Four posts carry a drone's camera gimbal below its belly. Each spans 56 mm between a 3 mm plate above and a 2.5 mm plate below, both with clearance holes for M3 on the post's axis. The side wall of an electronics box runs along the row, 6 mm from that axis. Gimbal and camera weigh about 1.3 kg, so a 3 g landing pulls about 10 N on each post. All four must be equally long, or the lower plate is strained. A dealer should be able to hold a post still while he undoes its screws. The need is 400 a year, for use outdoors.

At 10 N a post, strength is no issue; length and handling decide. Hexagon bar of 6061-T6, 8 mm across flats, gives a spanner its grip with no milling. Its corners reach 4.6 mm from the axis, so the box wall stays 1.4 mm clear however the post ends up turned.

The bar is sawn, then both ends are faced to 56 mm. Facing gives square seats and keeps a set of four equal. The ends are chamfered, which takes off the sharp corners.

Each end has a blind M3 thread 8 mm deep. An M3 x 8 screw reaches about 5 mm into it through either plate, so it clamps before it bottoms. Between the two threads the bar stays solid. The posts are tumbled and left bare.

CAD program (CadQuery, mm):

```python
"""Hanger."""

import math

import cadquery as cq

PITCH = {2: 0.4, 3: 0.5, 4: 0.7}  # ISO metric coarse
TAP_LONG = 8
HANGER_D = 8
HANGER_L = 56


def turned(*profile):
    """A solid of revolution about Z through points (radius, z)."""
    return cq.Workplane("XZ").polyline(profile).close().revolve(360, (0, 0), (0, 1))


def tap_drill(d, depth):
    """The drill for a blind thread: its diameter, the depth of that diameter, and the length of its point."""
    core = round(d - PITCH[d], 1)
    return core, depth + 3 * PITCH[d], 0.3 * core


def tapped(d, depth):
    """A blind tapped hole down from z = 0: the thread, then the tap drill and its point."""
    core, floor, point = tap_drill(d, depth)
    return turned((0, 0), (d / 2, 0), (d / 2, -depth), (core / 2, -depth), (core / 2, -floor), (0, -floor - point))


rim = HANGER_D / 2 - 0.2
hole = tapped(3, TAP_LONG)

post = (
    cq.Workplane("XY")
    .polygon(6, HANGER_D / math.cos(math.pi / 6))
    .extrude(HANGER_L)
    .intersect(turned((0, 0), (rim, 0), (rim + 1, 1), (rim + 1, HANGER_L - 1), (rim, HANGER_L), (0, HANGER_L)))
    .cut(hole.translate((0, 0, HANGER_L)))
    .cut(hole.rotate((0, 0, 0), (1, 0, 0), 180))
)

result = post
```
